Each wing of a survey drone, and its tail boom, is held on by two spring latches. We need the fixed half, which a latch lever hooks into. Take the joint face as datum, with depths below the lever's flush top. The lever is 20 mm wide at the joint, which it crosses with its underside 3 mm down, and narrows evenly to 11 mm at the tip of its hook. Its hook lies from 6.2 to 16 mm beyond the joint and reaches 6.5 mm down. It swings up by 12° to let go, and on closing it rides over the keeper by itself. The keeper is bonded into the edge of a 6 mm plywood rib whose outer face is the joint, and must not rely on glue alone against being pulled out. There is room for 35 mm of length, 32 mm of width and 16 mm of depth. The worst pull is about 100 N, the wing and its boom at 3 g on one latch. It lives outdoors and is worked at every rigging. Yearly need: 900.

Strength is no problem: 100 N on the hook's contact face is under 2 MPa. Wear and a true hook face decide, so the keeper is milled from 7075-T6 and anodised black.

The block is 30 mm wide, 12 mm deep and about 32 mm long. At the joint it leaves a bar 5.8 mm thick with its top 3.1 mm down, so the lever passes over it with 0.1 mm to spare. The hook drops in behind with 0.2 mm of clearance.

Behind the bar is a pocket 20.4 mm wide and 10 mm deep, open above so that the hook can swing out. Its corners have a radius of 2.1 mm, which a 4 mm cutter can follow. A radius of 3.1 mm, for a 6 mm cutter, would be too much for the hook: at its contact face it is still 16.5 mm wide, and its corners would foul the pocket's by 0.02 mm. The smaller radius leaves 0.19 mm there.

A lip 4 mm thick stands 3 mm below the block, 0.5 mm behind the rib. That gap must be packed with thickened epoxy when the keeper is bonded in; left open, the glue round the block would carry the whole pull until it gave way. Once packed, the lip bears on the plywood when the wing pulls, and the glue only locates the piece and keeps it from tipping. The lip is on the underside, which makes a second set-up necessary.

The model, in FreeCAD:

```python
"""Latch keeper."""

import FreeCAD as App
import Part
from FreeCAD import Vector

LATCH_W = 30
LATCH_H = 12
KEEPER_L = 32
LEVER_W, POCKET_R = 20, 2.1  # a radius of 3.1 would foul the hook's corners
LATCH_FLOOR = -10
BAR = (6, -3.1)
LIP = (6.5, 10.5, -15)


def block(x, y, z):
    size = [abs(b - a) for a, b in (x, y, z)]
    return Part.makeBox(*size, Vector(min(x), min(y), min(z)))


def about(middle, size):
    return middle - size / 2, middle + size / 2


def upright_edges(shape):
    return [e for e in shape.Edges if abs(e.Vertexes[0].Z - e.Vertexes[-1].Z) > 1]


def latch_block(u0, u1, pocket):
    """The keeper's block from u0, at the joint, to u1, with its pocket and the lip behind the rib."""
    sign = 1 if u1 > 0 else -1
    body = block((u0, u1), about(0, LATCH_W), (-LATCH_H, 0))
    corners = [e for e in upright_edges(body) if abs(e.CenterOfMass.x - u1) < 0.01]
    body = body.makeFillet(4, corners)
    lip = block((sign * LIP[0], sign * LIP[1]), about(0, LATCH_W), (LIP[2], -LATCH_H))
    body = body.fuse(lip).removeSplitter()
    recess = block(pocket, about(0, LEVER_W + 0.4), (LATCH_FLOOR, LATCH_FLOOR + LATCH_H))
    recess = recess.makeFillet(POCKET_R, upright_edges(recess))
    return body.cut(recess)


keeper = latch_block(-0.2, -KEEPER_L, (2.5 - KEEPER_L, -BAR[0]))
keeper = keeper.cut(block((-BAR[0] - 4, 0), about(0, LEVER_W + 0.4), (BAR[1], 0)))

result = keeper.removeSplitter()
Part.show(result)
```
